The upper arm of a ceiling robot hangs from the shoulder and carries the elbow drive. With the shoulder axis as origin, a round housing of 110 mm stands on top of it, with eight M5 threads on a 96 mm circle and a 4 mm dowel. Under it at x = 275 mm hangs a gear unit with a 54 mm pilot and twelve M3 threads on 84 mm, whose screws come from above. The elbow motor's carrier, 68 mm wide, sinks 21 mm into the arm at x = 215 and has four M5 screws at ±18, ±41 mm from there; its belt runs inside. Leads in a 20 mm sleeve enter at the shoulder and rise out at x = 165. On top, M4 screws hold the motor's hood at x = 151.5 and 310.5, y = ±46.5, the bridge of the leads' guide pipe at x = 275, y = ±39, and earth leads at x = 162 and 173, y = 19; two M3 screws at x = 159.5 and 170.5, y = -24.5 hold the sleeve's bracket. Underneath hang a 12 mm lamp at x = -64, y = 19 and a pointer with two M3 screws at x = 328, y = ±7. A round hatch of 109.2 mm under the shoulder and a plate at each end close the box. The tool shaft, up to 275 mm beyond the elbow, can strike its end stop with 5.3 kN. Users clamp sensors along the sides with M4 nuts. Dry hall, 400 a year.

Belt and leads run inside and the load hangs far out, so I want a closed box. At 407 mm each, 400 arms take 163 m of profile a year, enough for a die; a casting would need dearer tooling and the same machining. The 6063 section is 125 × 60 mm, with 7 mm top and bottom walls and a T-slot in each side for the sensors. A plain M4 nut, 7 mm across its flats and 8 mm across its corners, would turn in a 9.5 mm slot and hardly bear beside a 6 mm mouth. So the slot is 7.4 mm wide, which stops the corners, and its mouth 4.5 mm. The nut's chamfered face may be only 5.9 mm across, which leaves it 0.4 mm of each rounded lip, 1.6 mm² in all. Tightened to 0.2 N m, the nut pulls with 0.2 N m / (0.2 × 4 mm) = 250 N, and at a friction of 0.15 holds 37 N, enough for a light sensor; on 1.6 mm² of lip that is 156 MPa, under the 170 MPa at which 6063-T6 may yield. More torque could dent the lips. Too wide for the mouth, the nuts slide in from the arm's end, with its plate off. The lower arm is cut from the same profile, so its designer is asked to take this slot too.

Both faces are milled flat. The shoulder's screws seat inside the top wall and are reached through eight 10.5 mm holes below, beside a 60 mm hand hole. A window 69 mm wide lets the motor's carrier in with 0.5 mm on each side, and reaches six of the gear's screws; six 7.5 mm holes reach the others. Beside the carrier's screws, a full strike gives 5,300 N × 353 mm / 53 mm / 280 mm² = 126 MPa in the top wall. The floor under the shoulder could yield; that is to be tested.

The model, in CadQuery:

```python
"""Arm 1 beam."""

import math
import cadquery as cq

LINK = 275  # J1 to J2, and J2 to the shaft
PITCH = {3: 0.5, 4: 0.7, 5: 0.8, 6: 1}
CLEAR = {3: 3.4, 4: 4.5, 5: 5.5, 8: 9}
LEAD_IN = 0.5
EDGE = 0.3  # chamfer on the milled edges that a hand or the harness meets
SEAT = 1  # depth of the pilot that centres the shoulder housing on the beam
DOWEL_FREE = 4.1
J2 = dict(cover_d=90, pilot=54, pcd=84, start=15, m=3)
FLANGE_SCREWS = 12
LARGE_PLATE = dict(slots=(36, 78))
MOTOR_SEAT = dict(slots=(36, 82))  # sinks the J2 motor into arm 1
HTD_5M = dict(pitch=5)  # ISO 13050, H5M
J2_BELT = dict(form=HTD_5M, teeth=54, driven=30, driver=30)
RAIL_Y = LARGE_PLATE["slots"][1] / 2
EARTH_PAD = dict(d=10, deep=0.3)  # spot face at each earth thread, masked from the powder
POINTER = dict(screws=14, hole=7.5, gap=0.5)
BEAM_W, BEAM_H, BEAM_WALL = 125, 60, 7
BEAM_BAND, BEAM_TOP, BEAM_CROWN, BEAM_CORNER = 25, 119, 0.5, 2.5  # flat band on each side; width at the corners
SLOT_MOUTH, SLOT_LIP, SLOT_W, SLOT_DEPTH = 4.5, 2, 7.4, 5.5  # T-slot for plain M4 nuts, 7 across flats, which can't turn in it
SLOT_R = 0.3  # the die rounds the slot's lips and corners; more would take the nut's seat
BEAM_SIDE, SLOT_BACK, GUSSET = 5, 3, 7.5  # walls inside
PORTS, PORT_SLIT, PORT_THREAD = (109, 48), 1.7, 10  # screw channels for the end plates
ARM_1_X = (-76, 331)
RING_SCREWS, RING_START = 8, 22.5  # M5 into the shoulder housing
SHOULDER = dict(d=110, pcd=96, hatch=110, hand=60)
HATCH_T = 3
ACCESS = 10.5
CABLE_HOLE = 40
HATCH_START = 45  # the tips of the hatches' screws stand well to the side of the harness
ELBOW_WINDOW, KEY_HOLE = (179, 309.5, 69), 7.5  # takes the J2 motor's seat and the guide pipe
WINDOW_R = 6
ARM_1_EARTHS = [(173, 19), (162, 19)]
LAMP = dict(at=(-64, 19), hole=12.5)
RISER_X = 165
RISER_HOLE = 21
GRIP = dict(screw=24.5, screws=11)
GATE_W = 8
GATE_POCKET = dict(w=5, inset=2, deep=0.8)  # in the beam under the rim of the motor's hood, where the hood is gated; it takes the gate's stub, which stands up to 0.5 proud
HOOD = dict(x=(148, 314), w=100, rim=4.5, inset=3.5)


def pitch_radius(form, teeth):
    return teeth * form["pitch"] / (2 * math.pi)


def centres(belt):
    """Distance between a belt's pulleys."""
    r1, r2 = pitch_radius(belt["form"], belt["driven"]), pitch_radius(belt["form"], belt["driver"])
    length = belt["teeth"] * belt["form"]["pitch"]
    c = length / 2
    for _ in range(20):
        a = math.asin((r1 - r2) / c)
        c = (length - r1 * (math.pi + 2 * a) - r2 * (math.pi - 2 * a)) / (2 * math.cos(a))
    return round(c, 2)


def ring(d, n, start=0, x=0):
    """n points on a circle."""
    turns = [math.radians(start + 360 * k / n) for k in range(n)]
    return [(x + d / 2 * math.cos(a), d / 2 * math.sin(a)) for a in turns]


def corners(size, x=0, y=0):
    return [(x + i * size[0] / 2, y + j * size[1] / 2) for i, j in ((-1, -1), (1, -1), (1, 1), (-1, 1))]


def pair(x, y):
    return [(x, -y), (x, y)]


J2_MOTOR_X = LINK - centres(J2_BELT)
J2_POINTER_X = LINK + J2["cover_d"] / 2 + POINTER["gap"]
J2_POINTER_SCREWS = pair(J2_POINTER_X + POINTER["hole"], POINTER["screws"] / 2)
GRIP_SCREWS = pair(-GRIP["screw"], GRIP["screws"] / 2)


def hatch_screws(joint):
    return ring(joint["pcd"], 4, HATCH_START)


def saddle_screw(joint):
    """Under the dowel's hole, through which the driver reaches it."""
    return ring(joint["pcd"], 1)


def grip_screws(x):
    """The threads for a grip whose foot points to -y."""
    return [(x - v, u) for u, v in GRIP_SCREWS]


HOOD_SCREWS = [p for x in (HOOD["x"][0] + HOOD["inset"], HOOD["x"][1] - HOOD["inset"]) for p in pair(x, HOOD["w"] / 2 - HOOD["inset"])]
HOOD_GATE = (sum(HOOD["x"]) / 2, -HOOD["w"] / 2 - HOOD["rim"])


def holes(points, d, z0, z1):
    return cq.Workplane("XY", origin=(0, 0, z0)).pushPoints(points).circle(d / 2).extrude(z1 - z0)


def tap_drill(m):
    return round(m - PITCH[m], 1)


def turned(points, x=0, z=0):
    """A round piece about a vertical axis, from its half section (r, z)."""
    return cq.Workplane("XZ", origin=(x, 0, z)).polyline(points).close().revolve(360, (0, 0, 0), (0, 1, 0))


def broken_edge(x, d, z):
    """Chamfers the mouth of a hole in the face at z."""
    return turned([(0, -EDGE), (d / 2, -EDGE), (d / 2 + EDGE, 0), (d / 2, EDGE), (0, EDGE)], x, z)


def window(x0, x1, width, radius, z0, z1):
    return (
        cq.Workplane("XY", origin=((x0 + x1) / 2, 0, z0))
        .box(x1 - x0, width, z1 - z0, centered=(True, True, False))
        .edges("|Z")
        .fillet(radius)
    )


def across(x):
    return cq.Workplane("YZ", origin=(x, 0, BEAM_H / 2))


def beam_outside(x, length):
    """The outside of the beam."""
    w, h, band, top = BEAM_W / 2, BEAM_H / 2, BEAM_BAND / 2, BEAM_TOP / 2
    mid_y, mid_z = (w + top) / 2 + BEAM_CROWN, (band + h) / 2
    return (
        across(x)
        .moveTo(w, band)
        .threePointArc((mid_y, mid_z), (top, h))
        .lineTo(-top, h)
        .threePointArc((-mid_y, mid_z), (-w, band))
        .lineTo(-w, -band)
        .threePointArc((-mid_y, -mid_z), (-top, -h))
        .lineTo(top, -h)
        .threePointArc((mid_y, -mid_z), (w, -band))
        .close()
        .extrude(length)
        .edges("|X")
        .filter(lambda e: abs(e.Center().z - BEAM_H / 2) > h - 1)
        .fillet(BEAM_CORNER)
    )


def extrusion(ends):
    """The extrusion, once it is faced: a T-slot in each side, a screw channel in each corner."""
    start, length = ends[0], ends[1] - ends[0]
    w, h = BEAM_W / 2 - BEAM_SIDE, BEAM_H / 2 - BEAM_WALL
    back = BEAM_W / 2 - SLOT_DEPTH - SLOT_BACK
    quarter = [(back, SLOT_W / 2 + 2), (w, SLOT_W / 2 + 2 + w - back), (w, h - GUSSET), (w - GUSSET, h)]
    half = [(y, -z) for y, z in quarter[::-1]] + quarter
    room = (
        across(start)
        .polyline(half + [(-y, -z) for y, z in half])
        .close()
        .extrude(length)
        .edges("|X")
        .fillet(2)
    )
    mouths = across(start).rarray(BEAM_W, 1, 2, 1).rect(2 * SLOT_DEPTH, SLOT_MOUTH).extrude(length)
    slots = (
        across(start)
        .rarray(BEAM_W - SLOT_DEPTH - SLOT_LIP, 1, 2, 1)
        .rect(SLOT_DEPTH - SLOT_LIP, SLOT_W)
        .extrude(length)
        .edges("|X")
        .fillet(SLOT_R)
    )
    lips = BEAM_W / 2 - SLOT_LIP
    body = (
        beam_outside(start, length)
        .cut(room)
        .cut(mouths)
        .cut(slots)
        .edges("|X")
        .filter(
            lambda e: abs(abs(e.Center().z - BEAM_H / 2) - SLOT_MOUTH / 2) < 0.01
            and abs(e.Center().y) > lips - 0.01
        )
        .fillet(SLOT_R)
    )
    body = body.cut(across(start).pushPoints(corners(PORTS)).circle(tap_drill(4) / 2).extrude(length))
    for y, z in corners(PORTS):
        inward = (0, math.copysign(1, -y), math.copysign(1, -z))
        slit = (
            cq.Workplane(cq.Plane((start, y, BEAM_H / 2 + z), inward, (1, 0, 0)))
            .center(3, 0)
            .rect(6, PORT_SLIT)
            .extrude(length)
        )
        body = body.cut(slit)
    return body


UNDER, OVER = (0, BEAM_WALL), (BEAM_H - BEAM_WALL, BEAM_H)  # heights of the lower and the upper wall


def pilot_bore(x, d, z0, z1):
    """An H7 bore that is entered from z0."""
    c = math.copysign(LEAD_IN, z1 - z0)
    return turned([(0, z0), (d / 2 + LEAD_IN, z0), (d / 2, z0 + c), (d / 2, z1), (0, z1)], x)


def beam(ends, joint, riser_x, gate):
    """A length of the extrusion, with the seat of the joint that it hangs on, the hatch under that, the harness's way up,
    and the pocket under its cover's gate."""
    screws = ring(joint["pcd"], RING_SCREWS, RING_START)
    arm = extrusion(ends)
    for x in ends:
        arm = arm.cut(across(x).pushPoints(corners(PORTS)).circle(4 / 2).extrude(PORT_THREAD, both=True))
    pocket = (
        cq.Workplane("XY", origin=(gate[0], gate[1] + GATE_POCKET["inset"], BEAM_H))
        .slot2D(GATE_W + GATE_POCKET["w"], GATE_POCKET["w"])
        .extrude(-GATE_POCKET["deep"])
    )
    return (
        arm.cut(holes([(0, 0)], joint["d"], BEAM_H - SEAT, BEAM_H))
        .cut(holes([(0, 0)], CABLE_HOLE, *OVER))
        .cut(holes(screws, CLEAR[5], *OVER))
        .cut(holes(ring(joint["pcd"], 1), DOWEL_FREE, *OVER))
        .cut(holes([(riser_x, 0)], RISER_HOLE, *OVER))
        .cut(holes(grip_screws(riser_x), 3, *OVER))
        .cut(holes([(0, 0)], joint["hatch"], 0, HATCH_T))
        .cut(holes([(0, 0)], joint["hand"], *UNDER))
        .cut(holes(screws, ACCESS, *UNDER))
        .cut(holes(hatch_screws(joint) + saddle_screw(joint), 3, *UNDER))
        .cut(broken_edge(0, CABLE_HOLE, BEAM_H - SEAT))
        .cut(broken_edge(riser_x, RISER_HOLE, BEAM_H))
        .cut(broken_edge(0, joint["hatch"], 0))
        .cut(broken_edge(0, joint["hand"], HATCH_T))
        .cut(pocket)
    )


J2_FLANGE_SCREWS = ring(J2["pcd"], FLANGE_SCREWS, J2["start"], LINK)
J2_KEY_HOLES = [(x, y) for x, y in J2_FLANGE_SCREWS if x > ELBOW_WINDOW[1] or abs(y) > ELBOW_WINDOW[2] / 2]  # the window reaches the other six
ARM_1_M5 = corners(MOTOR_SEAT["slots"], J2_MOTOR_X)
ARM_1_M4 = [*HOOD_SCREWS, *pair(LINK, RAIL_Y), *ARM_1_EARTHS]

result = (
    beam(ARM_1_X, SHOULDER, RISER_X, HOOD_GATE)
    .cut(window(*ELBOW_WINDOW, WINDOW_R, *OVER))
    .cut(holes(J2_KEY_HOLES, KEY_HOLE, *OVER))
    .cut(holes(ARM_1_M5, 5, *OVER))
    .cut(holes(ARM_1_M4, 4, *OVER))
    .cut(holes(ARM_1_EARTHS, EARTH_PAD["d"], BEAM_H - EARTH_PAD["deep"], BEAM_H))
    .cut(pilot_bore(LINK, J2["pilot"], *UNDER))
    .cut(holes(J2_FLANGE_SCREWS, CLEAR[J2["m"]], *UNDER))
    .cut(holes(J2_POINTER_SCREWS, 3, *UNDER))
    .cut(holes([LAMP["at"]], LAMP["hole"], *UNDER))
)
```
